A 40.5 kV pole of cast resin has a smooth well in its foot, in which an insulating pull rod with 104 mm sheds moves 18 mm up and down, and the well's wall needs at least 810 mm of creepage between its earthed mouth and its live upper end. Measured from the mouth, the well's radius is 80 mm and narrows by 0.5° a side up to a seat at 376 mm; two of these pieces line it, put in from below before the rod, and no air may stay between them and the wall. The rod must never touch them; 4,800 pieces a year are needed.

A smooth wall gives only 376 mm, so the liner has to carry sheds. Each piece is a half shell: sheds that face inward can then be moulded, because the core draws out through the open side. It is cast epoxy, gelated under pressure, the same resin family as the well.

Twenty-one sheds at 18 mm pitch stand 14 mm into the well and bring the path to about 870 mm. The grooves are over 13 mm wide down to the chamfers at their floor. The flanks slope 5.7° to free the mould.

The wall is only 2 mm thick, which leaves the room to the sheds. Their tips stand at 64 mm radius at the mouth and nearly 61 mm at the top, almost 9 mm clear of the rod. The outside follows the well's 0.5° taper with 0.05 mm for resin, so the halves wedge home and squeeze the bed full.

The model, in CadQuery:

```python
"""Well liner. One half of the sheds in the rod's well. Both halves are blasted, wetted with resin and wedged into the well's taper under vacuum, so that no air stays in bed or seams.
Heights count from the well's mouth."""

from math import radians, tan
import cadquery as cq

WELL_R = 80
WELL_DRAFT = 0.5
LINER_T = 2
LINER_L = 376
LINER_TIP = 2.2
LINER_EDGE = 0.6
LINER_ROOT = 1.2
GLUE = 0.1
# a row of sheds: count, the lowest one's height, pitch, two diameters (core, tip), the flank's slope in degrees before the chamfers steepen it to 5.7
LINER_SHEDS = (21, 8, 18, 2 * (WELL_R - LINER_T), 128, 5)  # creepage to earth inside: over 20 mm a kV, with under 3 mm of path for each mm of a groove's width


count, first, pitch, core, tip, flank = LINER_SHEDS
lean, bore, wall, crest = tan(radians(WELL_DRAFT)), core / 2, WELL_R - GLUE / 2, LINER_TIP / 2
root = crest + (bore - tip / 2) * tan(radians(flank))
half = ((bore, root + LINER_ROOT), (bore - LINER_ROOT, root), (tip / 2 + LINER_EDGE, crest), (tip / 2, crest - LINER_EDGE))
row = [(r, first + k * pitch + way * rise) for k in range(count) for way in (-1, 1) for r, rise in half[::-way]]
profile = [(r - lean * z, z) for r, z in ((wall, 0), (bore, 0), *row, (bore, LINER_L), (wall, LINER_L))]

result = (
    cq.Workplane("YZ")
    .polyline(profile)
    .close()
    .revolve(180, (0, 0, 0), (0, -1, 0))
    .cut(cq.Workplane("XY").box(GLUE / 2, 3 * WELL_R, 3 * LINER_L))
)
```
